- Holds a satellite aerial above the back of an aluminium-hulled underwater vehicle and brings its 1.8 mm cable into the dry hull.
- Datum: a flat on the hull, 52 mm long and 44 mm wide, z up. In its middle is a 20 mm through bore, 11.5 mm deep; round it are four M4 threads on 40 mm, at 45 degrees to the flat's length.
- The aerial is 18 mm thick and 56 mm tall, and has an M8 stem 8 mm long. Its base must stand at least 93 mm above the flat.
- A closed plastic cover, 90 mm long and 30 mm outside, goes over the aerial: top 6 mm thick, 22 mm bore, opened to 23.6 mm for the lowest 8.5 mm, with four radial M3 screws 5 mm above its edge.
- A fairing slides over everything: bore 51 mm up to z = 11, then 30.4 mm up to z = 171.5. Two M4 screws hold it from the sides at z = 45.
- 3.0 MPa of sea water outside, dry inside. 20 a year.

Titanium would last, but bolted to an aluminium hull in salt water it would eat the hull. The mast is turned from 6061-T6, like its neighbour, and hard anodised.

Its foot is a 10 mm plug with two O-rings in the 20 mm bore. The sea pushes it in with 3.0 x 314 = 950 N, onto a 50 mm flange 6 mm thick, so the four M4 screws carry none of that load.

The stem is 30 mm thick, flush with the cover, and nearly solid: the cable needs just a 5 mm bore, and the rest gives depth for the fairing's threads. The cover's edge sits at z = 80, so with its 90 mm it ends at 170, just inside the fairing.

Above that a 22 mm neck, 26 mm long, carries two 2.65 mm O-rings. Its root is thicker and takes the M3 threads below the seals, on the wet side. The aerial screws into the top at z = 106, 13 mm more than asked. With its 56 mm it ends at 162, 2 mm under the cover's ceiling.

CAD program (CadQuery, mm):

```python
"""Antenna mast."""

import cadquery as cq

SPIGOT_PLAY = 0.08
EDGE, LEAD, SMALL_LEAD = 0.5, (2, 0.7), (1, 0.4)  # broken edge; 20 degree lead-ins, along and across
PLAY = 0.04  # pilots and small seal lands, off the shaft
SMALL_GLAND_W = 2
SMALL_GLAND_DEPTH = 1.25
PORT_D = 20
PORT_GLAND = 2.2
MAST_FLANGE_D = 50
MAST_FLANGE = 6
MAST_PCD = 40
MAST_D, MAST_H, MAST_BORE, FAIRING_ROW = 30, 80, 5, 45
RADOME_BORE = 22
RADOME_SPIGOT = 26
RADOME_ROW = 5
RADOME_MOUTH_D, RADOME_MOUTH = 23.6, 8.5  # the screw holes pass clear over the seals
RADOME_GLANDS = (12, 18)
RADOME_GLAND_W = 3.6
RADOME_GLAND_D = 18
COARSE = {3: 0.5, 4: 0.7, 5: 0.8, 6: 1, 8: 1.25}  # ISO 261
CLEARANCE = {3: 3.4, 4: 4.5, 5: 5.5, 6: 6.6}  # ISO 273
TAP_DRILL = {3: 2.5, 4: 3.3, 5: 4.2, 6: 5, 8: 6.8}


def around(tool, z, r, angles):
    """Round an upright mast, z pointing out."""
    out = tool.rotate((0, 0, 0), (0, 1, 0), 90).translate((r, 0, z))
    return [out.rotate((0, 0, 0), (0, 0, 1), a) for a in angles]


def groove(start, width, d0, d1):
    return cq.Workplane("XY", origin=(0, 0, start)).circle(d1 / 2).circle(d0 / 2).extrude(width)


def tapped(thread, depth):
    """Blind tapped hole, down from the origin."""
    d = TAP_DRILL[thread]
    deep = depth + 1.5 * COARSE[thread] + 0.1
    return (
        cq.Workplane("XZ")
        .polyline([(0, 0.5), (thread / 2, 0.5), (thread / 2, -depth), (d / 2, -depth), (d / 2, -deep), (0, -deep - 0.3 * d)])
        .close()
        .revolve(360, (0, 0), (0, 1))
    )


MAST_GLANDS, MAST_FOOT = (PORT_GLAND, PORT_GLAND + 3.6), 10
MAST_TOP = MAST_H + RADOME_SPIGOT
RADOME_SCREWS, FAIRING_SCREWS = (45, 135, 225, 315), (90, 270)
AERIAL_THREAD, AERIAL_STEM = 8, 8

foot, neck = (PORT_D - PLAY) / 2, (RADOME_BORE - PLAY) / 2
step_z, step_r = MAST_H + RADOME_MOUTH - 0.2, RADOME_MOUTH_D / 2 - SPIGOT_PLAY

mast = (
    cq.Workplane("XZ")
    .polyline([
        (MAST_BORE / 2, -MAST_FOOT),
        (foot - SMALL_LEAD[1], -MAST_FOOT),
        (foot, -MAST_FOOT + SMALL_LEAD[0]),
        (foot, 0),
        (MAST_FLANGE_D / 2 - EDGE, 0),
        (MAST_FLANGE_D / 2, EDGE),
        (MAST_FLANGE_D / 2, MAST_FLANGE - EDGE),
        (MAST_FLANGE_D / 2 - EDGE, MAST_FLANGE),
        (MAST_D / 2, MAST_FLANGE),
        (MAST_D / 2, MAST_H),
        (step_r, MAST_H),
        (step_r, step_z - 0.3),
        (step_r - 0.3, step_z),
        (neck, step_z),
        (neck, MAST_TOP - LEAD[0]),
        (neck - LEAD[1], MAST_TOP),
        (MAST_BORE / 2, MAST_TOP),
    ])
    .close()
    .revolve(360, (0, 0), (0, 1))
)

for at in MAST_GLANDS:
    mast = mast.cut(groove(-at, -SMALL_GLAND_W, PORT_D - 2 * SMALL_GLAND_DEPTH, PORT_D))
for at in RADOME_GLANDS:
    mast = mast.cut(groove(MAST_H + at, RADOME_GLAND_W, RADOME_GLAND_D, RADOME_BORE))

mast = mast.cut(
    cq.Workplane("XY").polarArray(MAST_PCD / 2, 45, 360, 4).circle(CLEARANCE[4] / 2).extrude(MAST_FLANGE)
)
for hole in (
    *around(tapped(3, 6), MAST_H + RADOME_ROW, RADOME_MOUTH_D / 2, RADOME_SCREWS),
    *around(tapped(4, 8.2), FAIRING_ROW, MAST_D / 2, FAIRING_SCREWS),
    tapped(AERIAL_THREAD, AERIAL_STEM + 2).translate((0, 0, MAST_TOP)),
):
    mast = mast.cut(hole)

result = mast
```
